This piston works a three-jaw gripper on air at up to 6.5 bar. Zero is the cylinder floor, rearward positive, piston fully back.

It slides 3.1 mm forward in a 36 mm bore, until it meets the floor. At the back it stops on a 17 mm boss at +8.5; the lid round the boss starts at +11. Forward it passes through a 17.5 mm hole with a seal at -2.5. A fixed 9.3 mm tube runs through the middle and must be sealed but not loaded.

A steel drive ring is fixed to its front end at -6.4, in a seat 16.7 mm across and 1.2 mm deep with 0.5 mm corner radii. The ring has three 2.2 mm holes at 6.75 mm radius and a 2.1 mm notch between each two. Pull: up to 778 N. Six 5.9 mm springs at 14.2 mm radius, 19.5° beside each notch, press at +5.9. Magnetic switches outside must sense it.

Rim, hub and bore slide or seal on one axis, so they are turned in one chucking from 7075-T6 and hard anodised. Aluminium also lets the magnets' field through.

The 35.9 mm rim and 17.4 mm hub guide the piston; its 9.5 mm bore stays 0.1 mm clear of the tube. Rim and bore have grooves for X-rings. A raised ring, 0.5 mm high, meets the cylinder floor and leaves a gap through which air reaches the rest of the face. At the back an 18.4 mm recess takes the boss.

The hub's end is 16.6 mm across to enter the seat, with a 0.5 mm chamfer that clears the corner radius. Three M2 screws take 778 / 3 = 259 N each, or 125 MPa. A 2 mm dowel enters a notch and lines up the holes.

The springs sit in pockets 2.3 mm deep. Three magnet pockets, 3 mm deep, open at the back, with 0.9 mm left between them and the spring seats.

CAD program (FreeCAD, mm):

```python
"""Piston, fully back. z points to the rear; the brief's zero, the cylinder floor, is at z = 16.7 (FLOOR_Z).
The wedge is the brief's steel drive ring."""

import FreeCAD as App
import Part
from FreeCAD import Vector
from math import cos, radians, sin, tan

JAW_ANGLES = (90, 210, 330)
FLAT_ANGLES = tuple((a + 180) % 360 for a in JAW_ANGLES)
PORT_SIDE = FLAT_ANGLES[0]
EDGE = 0.3
SMALL_EDGE = 0.2
PISTON_STROKE = 3.1
HUB_D = 17.5
BORE_D = 36
FLOOR_Z = 16.7
RUN_PLAY = 0.1  # off the diameters of rim and hub; the anodising takes up 0.05 of it
LEAD_L = 1.3  # lead-in for the hub seal, 17 degrees; its mouth clears the fitted ring by 0.1 a side or more
X_GROOVE_W = 2.2
PISTON_GROOVE_D = 32.9  # for AS568-026, stretched 4.5 % so that it hugs the groove
TUBE_GROOVE_D = 12.45  # for AS568-012
SPRING_R = 14.2
SPRING_ANGLES = tuple(a + side * 19.5 for a in FLAT_ANGLES for side in (-1, 1))
SPRING_POCKET_D = 6.2
PASSAGE_D = 6.1  # core of an M7 thread, for the table of tap drills; not used on the piston
TUBE_D = 9.5
DOWEL_L = 6
DOWEL_ROOM = 0.7
WEDGE_REAR_Z = 11.5
WEDGE_SCREW_R = (HUB_D + TUBE_D) / 4
WEDGE_SCREW = 2
WEDGE_CORNER_R = 0.5  # in the hub's seat and the notches, where the hardened wedge bends at each grip
HUB_Z = 10.3
HUB_PILOT_D = 16.6  # passes freely through the hub seal, ahead of the lead-in
HUB_EDGE = WEDGE_CORNER_R  # the pilot's chamfer clears the radius in the wedge's seat
HUB_DOWEL_D = 2  # ISO 2338 m6 in H7, captive over the wedge's notch; it lines the screw holes up with the wedge's
HUB_DOWEL_R = 6.5
HUB_DOWEL_PROUD = 1.5
STOP_D = 20.5
PISTON_STOP_Z = FLOOR_Z + PISTON_STROKE
PISTON_FRONT_Z = 20.3
PISTON_BACK_Z = 25.2
PISTON_RECESS_D = 18.4
PISTON_RIM_Z = 26.5
PISTON_SEAL_Z = 24.5
TUBE_SEAL_Z = 22.5
SPRING_SEAT_Z = 22.6
HUB_TAP_DEPTH = 4
HUB_DRILL_DEPTH = 5.2
MAGNET_H = 3
MAGNET_R = 13.1
MAGNET_POCKET_D = 5.1
TAP_DRILL = {2: 1.6, 2.5: 2.05, 3: 2.5, 5: 4.2, 7: PASSAGE_D}


def polar(r, angle, z=0):
    return Vector(r * cos(radians(angle)), r * sin(radians(angle)), z)


def facing_front(r, angles, z):
    """Places on a circle, for holes that are drilled from the front."""
    return [App.Placement(polar(r, a, z), App.Rotation(Vector(1, 0, 0), 180)) for a in angles]


def facing_rear(r, angles, z):
    """Places on a circle, for holes that are drilled from the rear."""
    return [App.Placement(polar(r, a, z), App.Rotation()) for a in angles]


def groove(surface_r, floor_r, z, width):
    """Four corners of a seal groove in a turned outline, from front to rear."""
    return [(surface_r, z - width / 2), (floor_r, z - width / 2), (floor_r, z + width / 2), (surface_r, z + width / 2)]


def turned(outline):
    """An outline (r, z), revolved about Z."""
    points = [Vector(r, 0, z) for r, z in outline]
    section = Part.Face(Part.makePolygon(points + points[:1]))
    return section.revolve(Vector(0, 0, 0), Vector(0, 0, 1), 360)


def drilled(d, depth, mouth=0):
    """A blind hole below z = 0, with a 140 degree point and a chamfered mouth."""
    top = [(d / 2, -mouth), (d / 2 + mouth, 0)] if mouth else [(d / 2, 0)]
    return turned([(0, 0), (0, -depth - d / 2 * tan(radians(20))), (d / 2, -depth), *top])


def flat_pocket(d, depth, mouth):
    """A round, flat-bottomed pocket below z = 0, with a chamfered mouth."""
    return turned([(0, 0), (0, -depth), (d / 2, -depth), (d / 2, -mouth), (d / 2 + mouth, 0)])


def tapped(size, tap_depth, drill_depth):
    """A blind tapped hole below z = 0."""
    thread = Part.makeCylinder(size / 2, tap_depth, Vector(0, 0, -tap_depth))
    return drilled(TAP_DRILL[size], drill_depth).fuse(thread).removeSplitter()


def cut_at(part, tool, places):
    """The part with the tool cut out of it at each place."""
    for place in places:
        part = part.cut(tool.transformed(place.toMatrix()))
    return part


rim, hub, bore, stop = (BORE_D - RUN_PLAY) / 2, (HUB_D - RUN_PLAY) / 2, TUBE_D / 2, STOP_D / 2
pilot, recess = HUB_PILOT_D / 2, PISTON_RECESS_D / 2

# The raised ring round the hub is the front stop, and lets the air under the piston; the recess meets the lid's boss
piston = turned([
    (bore + EDGE, HUB_Z), (bore, HUB_Z + EDGE), *groove(bore, TUBE_GROOVE_D / 2, TUBE_SEAL_Z, X_GROOVE_W),
    (bore, PISTON_BACK_Z - EDGE), (bore + EDGE, PISTON_BACK_Z), (recess, PISTON_BACK_Z), (recess, PISTON_RIM_Z),
    (rim - SMALL_EDGE, PISTON_RIM_Z), (rim, PISTON_RIM_Z - SMALL_EDGE),
    *reversed(groove(rim, PISTON_GROOVE_D / 2, PISTON_SEAL_Z, X_GROOVE_W)),
    (rim, PISTON_FRONT_Z + SMALL_EDGE), (rim - SMALL_EDGE, PISTON_FRONT_Z), (stop, PISTON_FRONT_Z), (stop, PISTON_STOP_Z),
    (hub, PISTON_STOP_Z), (hub, WEDGE_REAR_Z + LEAD_L), (pilot, WEDGE_REAR_Z),
    (pilot, HUB_Z + HUB_EDGE), (pilot - HUB_EDGE, HUB_Z)])
piston = cut_at(piston, flat_pocket(SPRING_POCKET_D, SPRING_SEAT_Z - PISTON_FRONT_Z, SMALL_EDGE),
                facing_front(SPRING_R, SPRING_ANGLES, PISTON_FRONT_Z))
piston = cut_at(piston, tapped(WEDGE_SCREW, HUB_TAP_DEPTH, HUB_DRILL_DEPTH),
                facing_front(WEDGE_SCREW_R, JAW_ANGLES, HUB_Z))
piston = cut_at(piston, drilled(HUB_DOWEL_D, DOWEL_L - HUB_DOWEL_PROUD + DOWEL_ROOM, SMALL_EDGE),
                facing_front(HUB_DOWEL_R, [PORT_SIDE], HUB_Z))
piston = cut_at(piston, flat_pocket(MAGNET_POCKET_D, MAGNET_H, EDGE),
                facing_rear(MAGNET_R, FLAT_ANGLES, PISTON_RIM_Z))

result = piston
Part.show(result)
```
